This is the first gear of a servo's train, on the motor's own shaft. Take the shaft's tip as datum.

The shaft is 2 mm across, with a flat 0.8 mm from its axis along the first 3 mm. The motor's boss begins 3.8 mm from the tip. The mating wheel has 82 teeth, module 0.3, 20°, shift −0.4. It lies between 0 and 2 mm from the tip, on an axis 14.25 mm away, and must turn 82/13 times slower.

Torque reaches 76 mN m at the driver's limit, in both directions, and speed 16,500 rpm. The gears run in grease. The motor can't take a press force on its shaft. We need 500 a year.

No press force is allowed, so the pinion slides on with 0.03 mm of play and is glued. A D-shaped hole takes the torque on the shaft's flat. The hole is milled, so its two corners are round: R0.3, with a cutter of at most 0.6 mm. R0.5 is too round: on a centred shaft the sharp edges of the flat would overlap such corners by 0.002 mm, so the pinion wouldn't slide on with its full play. R0.3 leaves 0.012 mm at each edge.

Thirteen teeth of module 0.3 need a positive shift against undercutting. With +0.4 the root circle is 3.39 mm, which leaves 0.68 mm of metal round the hole.

At 76 mN m the tooth force is only 76 / 1.95 = 39 N, but this gear makes the most turns in the train. It is 420 stainless, turned, milled and hobbed, then hardened.

It is 3 mm long against the wheel's 2. The wheel stays covered if it floats endways, the whole flat is used, and 0.8 mm remains to the motor's boss.

CAD program (FreeCAD, mm):

```python
"""Motor pinion."""

import math
import FreeCAD as App
import Part
from FreeCAD import Vector


class Gear:
    """Spur teeth of 20 degrees; backlash is taken off each tooth."""

    def __init__(self, module, teeth, shift, backlash=0.03):
        self.module = module
        self.teeth = teeth
        self.shift = shift
        self.backlash = backlash
        self.pitch_r = module * teeth / 2
        self.tip_r = self.pitch_r + module * (1 + shift)
        self.root_r = self.tip_r - 2.25 * module
        self.base_r = self.pitch_r * math.cos(PRESSURE)

    def half_tooth(self, r):
        """Half the angle that a tooth spans at radius r."""
        thick = self.module * (math.pi / 2 + 2 * self.shift * math.tan(PRESSURE)) - self.backlash
        roll = math.acos(min(1, self.base_r / r))
        return math.degrees(thick / (2 * self.pitch_r) + math.tan(PRESSURE) - PRESSURE - math.tan(roll) + roll)


PRESSURE = math.radians(20)
MOTOR_PINION = Gear(0.3, 13, 0.4, 0.02)
RUN, TOOTH_CHAMFER = 0.03, 0.15
MOTOR_PINION_W = 3
MOTOR_SHAFT_D = 2
MOTOR_FLAT = 0.8
D_HOLE_R, D_HOLE_FLAT, D_HOLE_CORNER = (MOTOR_SHAFT_D + RUN) / 2, MOTOR_FLAT + 0.05, 0.3  # the corners clear the sharp edges of the shaft's flat
Z = Vector(0, 0, 1)


def polar(r, angle):
    return Vector(r * math.cos(math.radians(angle)), r * math.sin(math.radians(angle)), 0)


def spline(points):
    curve = Part.BSplineCurve()
    curve.interpolate(points)
    return curve.toShape()


def gear_outline(gear):
    """Involute teeth, the first on +X; they stand a little past the blank, which gives their tips."""
    start, end = max(gear.base_r, gear.root_r), gear.tip_r + 0.05 * gear.module
    radii = [start + (end - start) * share for share in (0, 0.12, 0.35, 0.65, 1)]
    step, foot = 360 / gear.teeth, gear.half_tooth(start)
    rising = [polar(r, -gear.half_tooth(r)) for r in radii]
    falling = [polar(r, gear.half_tooth(r)) for r in reversed(radii)]
    gap = [falling[-1], polar(gear.root_r, foot), polar(gear.root_r, step - foot), polar(start, step - foot)]
    tooth = [
        spline(rising),
        Part.LineSegment(rising[-1], falling[0]).toShape(),
        spline(falling),
        *Part.makePolygon(gap).Edges,
    ]
    edges = [edge.rotated(Vector(), Z, k * step) for k in range(gear.teeth) for edge in tooth]
    return Part.Face(Part.Wire(edges))


def make_wheel(gear, width):
    """Without its hole."""
    blank = Part.makeCylinder(gear.tip_r, width)
    rims = [e for e in blank.Edges if isinstance(e.Curve, Part.Circle)]
    blank = blank.makeChamfer(TOOTH_CHAMFER, rims)
    blank = blank.rotated(Vector(), Z, 180 / gear.teeth)  # the seam lies in a gap between teeth
    return blank.common(gear_outline(gear).extrude(Vector(0, 0, width)))


def d_hole():
    """The round hole with its flat on +X and rounded corners."""
    x = D_HOLE_FLAT - D_HOLE_CORNER
    y = math.sqrt((D_HOLE_R - D_HOLE_CORNER) ** 2 - x ** 2)
    angle = math.degrees(math.atan2(y, x))
    top, bottom = Vector(D_HOLE_FLAT, y, 0), Vector(D_HOLE_FLAT, -y, 0)
    upper, lower = polar(D_HOLE_R, angle), polar(D_HOLE_R, -angle)
    upper_mid = Vector(x, y, 0) + polar(D_HOLE_CORNER, angle / 2)
    lower_mid = Vector(x, -y, 0) + polar(D_HOLE_CORNER, -angle / 2)
    return Part.Face(Part.Wire([
        Part.LineSegment(bottom, top).toShape(),
        Part.Arc(top, upper_mid, upper).toShape(),
        Part.Arc(upper, Vector(-D_HOLE_R, 0, 0), lower).toShape(),
        Part.Arc(lower, lower_mid, bottom).toShape(),
    ]))


pinion = make_wheel(MOTOR_PINION, MOTOR_PINION_W)
hole = d_hole().extrude(Vector(0, 0, MOTOR_PINION_W))

result = pinion.cut(hole)
Part.show(result)
```
